A hollow motor shaft turns at up to 3,000 rpm, and an encoder reads its angle from a magnet ring. This part holds the ring on the shaft's hub. The hub's open end is the datum: its bore is 32 mm, its end face reaches out to 39 mm, and screw heads inside begin 13 mm deep. The ring is 15 mm inside, 30 outside and 4 thick, and its near face must sit 4.5 mm beyond the datum. A fixed circuit board lies at 10 mm, with the sensor chip at 18.5 mm radius, looking at the ring's rim. A fixed plastic tube of 12 mm runs through everything. Ring and part are glued in. The ring's centre may lie 0.05 mm off the hub's axis at most, and its field must not be disturbed. 120 a year.

The material must not be magnetic, or it would draw the field away from the chip, so I turn it from 6061 bar. Both seats lie on one axis.

A spigot of 31.96 mm, 4 mm long, centres the part in the hub's bore and stays 9 mm clear of the screw heads. A 35 mm flange stops against the hub's end. The ring sits in a recess of 30.05 mm. With half of each clearance, 0.02 + 0.025, it can be 0.045 mm off centre at nominal sizes. That leaves only 0.005 mm for all tolerances, and a sintered ring that is 0.05 mm under size adds 0.025, which makes 0.07 mm: too much. So the seats alone don't centre the ring well enough. Before the glue sets, turn the hub with a dial gauge on the ring's bare rim, its tip not magnetic, and shift the ring until the reading varies by 0.08 mm at most, which is 0.04 mm off centre.

The recess is only 1.5 mm deep. It grips the ring by its rim for gluing and leaves 2.5 mm of the rim bare for the chip to read. The bore is 15 mm, 1.5 mm clear of the fixed tube all round.

The model, in OpenSCAD:

```openscad
// Shoulder carrier.

$fn = 96;

input_pcd = 25.5;
CUP_LOW = 24;
SPACER = 6;
MAGNET_D = 30;
MAGNET_T = 4;
MAGNET_GAP = 1.5;
HUB_L = 20;
CARRIER_D = 35;
CARRIER_BORE = 15;
CARRIER_RIM = 1.5;

hub_bore = input_pcd + 6.5;
MAGNET_LOW = MAGNET_GAP - CUP_LOW - SPACER;

// Piloted in the hub's bore, it holds the encoder's ring by its rim and spins clear of the fixed tube;
// the hub's open end is at z = -20, and the ring lies beyond it, towards -z.
module magnet_carrier() {
    pilot = hub_bore / 2 - 0.02;
    recess = MAGNET_D / 2 + 0.025;
    bore = CARRIER_BORE / 2;
    shoulder = MAGNET_LOW + MAGNET_T;
    rim = shoulder - CARRIER_RIM;

    rotate_extrude()
        polygon([
            [bore, shoulder],
            [recess, shoulder],
            [recess, rim + 0.3],
            [recess + 0.3, rim],
            [CARRIER_D / 2, rim],
            [CARRIER_D / 2, -HUB_L],
            [pilot, -HUB_L],
            [pilot, 3.5 - HUB_L],
            [pilot - 0.5, 4 - HUB_L],
            [bore, 4 - HUB_L]
        ]);
}

magnet_carrier();
```
